A 7 kg hose-pulling unit is carried to the pipe by this part, which also steadies the head of the unit's clamp post against its airlock. Taking the airlock's back as x = 0 and its flat top as height 0, two M5 threads lie in the flat at x 6 and 18 mm; the post, which bears its clamp load on its own bolts, has an upright face 10 mm to the far side of those threads, with an M6 thread at x −181, height −2; before that face the clamp's disc springs reach forward to x −192, and from its far side an encoder at x −144, which rises to height −3, comes within 3 mm of its plane when the clamp is tight; and two capped rollers end at height −13 below. On the near side a display block needs an M6 thread at x −31, height 2, and a 4 mm dowel at x −22, height 7, and its display stands close beside the grip forward of x −97; hands are gloved, jolts treble the load, and 100 are made a year.

Three neighbours on different faces, tied by one stiff piece, favour milling from 20 mm aluminium plate over a bent bar with welded lugs.

The outline is a closed frame. A 10 mm tongue lies on the airlock's flat under two M5 screws. The rear end lies against the post, with its M6 head sunk 7 mm, and stops at x −190, 2 mm short of the disc springs. The lower bar runs at height −10, which leaves 3 mm over the rollers; its far side is flush with the post's face, which leaves 3 mm to the encoder.

The window is 128 × 42 mm and its edges are rounded to 3 mm for the hand. It starts at x −172, so that 75 mm of grip lie behind the display for the thumb. The grip is 20 × 20 mm: 210 N at its middle stress it with about 3 MPa, so comfort sets its size, not strength.

Thread and dowel for the display go into the solid front corner.

CAD program (CadQuery, mm):

```python
"""Handle. Carries the unit, and ties the clamp post to the airlock.

x = 0 is the airlock's back, and z = 122 its flat top (height 0); y runs to the far side, with the two M5 holes at y = -5.
"""

import cadquery as cq

LOCK_FLAT = 122
PIN_FIT = 0.03
HANDLE_Y = (-15, 5)
HANDLE_REAR = -190
HANDLE_LOW = 112
HANDLE_TOP = 186
HANDLE_STEP = 8
GRIP_ROUND = 3
HANDLE_BOLTS, HANDLE_REAR_BOLT, DISPLAY_BOLT = (6, 18), (-181, 120), (-31, 124)
DISPLAY_DOWEL = (-22, 129)
CLEAR = {2: 2.2, 2.5: 2.8, 3: 3.4, 4: 4.5, 5: 5.5, 6: 6.6, 8: 9}


def outline(points, near, far):
    """A polygon in x and z, extruded from near to far; a third number rounds that corner."""
    body = cq.Workplane("XZ", origin=(0, near, 0)).polyline([p[:2] for p in points]).close().extrude(near - far)
    for x, z, radius in (p for p in points if len(p) == 3):
        body = body.edges(cq.selectors.NearestToPointSelector((x, (near + far) / 2, z))).fillet(radius)
    return body


def dowel_hole(d, depth):
    """The half section of a reamed blind hole."""
    return [(d / 2, 0), (d / 2, depth), (d / 2 - 0.1, depth), (d / 2 - 0.1, depth + 1), (0, depth + 1.7)]


near, far = HANDLE_Y
foot = LOCK_FLAT + 10
handle = outline([(HANDLE_REAR, HANDLE_LOW, 3), (-12, HANDLE_LOW, 3), (-12, LOCK_FLAT, 4), (24, LOCK_FLAT), (24, foot, 2), (-20, foot, 6), (-20, HANDLE_TOP, 12),
                  (HANDLE_REAR + 18, HANDLE_TOP, 2), (HANDLE_REAR + 18, HANDLE_TOP - HANDLE_STEP, 3.5), (HANDLE_REAR, HANDLE_TOP - HANDLE_STEP, 14)], near, far)
window = outline([(HANDLE_REAR + 18, HANDLE_LOW + 12, 6), (-44, HANDLE_LOW + 12, 6), (-44, HANDLE_TOP - 20, 6), (HANDLE_REAR + 18, HANDLE_TOP - 20, 6)], near, far)
around_window = cq.selectors.BoxSelector((HANDLE_REAR + 17, near - 1, HANDLE_LOW + 11), (-43, far + 1, HANDLE_TOP - 19))
handle = handle.cut(window).faces("|Y").edges(around_window).fillet(GRIP_ROUND)

top = cq.Workplane("XY", origin=(0, (near + far) / 2, foot))
side = cq.Workplane("XZ", origin=(0, near, 0))
handle = handle.copyWorkplane(top).pushPoints([(x, 0) for x in HANDLE_BOLTS]).hole(CLEAR[5], foot - LOCK_FLAT)
handle = handle.copyWorkplane(side).pushPoints([HANDLE_REAR_BOLT]).cboreHole(CLEAR[6], 10.5, 7)
handle = handle.copyWorkplane(side).pushPoints([DISPLAY_BOLT]).hole(6)  # M6
dowel = (
    cq.Workplane("XY", origin=(DISPLAY_DOWEL[0], near, DISPLAY_DOWEL[1]))
    .polyline([(0, 0), *dowel_hole(4 - PIN_FIT, 7)])
    .close()
    .revolve(360, (0, 0, 0), (0, 1, 0))
)

result = handle.cut(dowel)
```
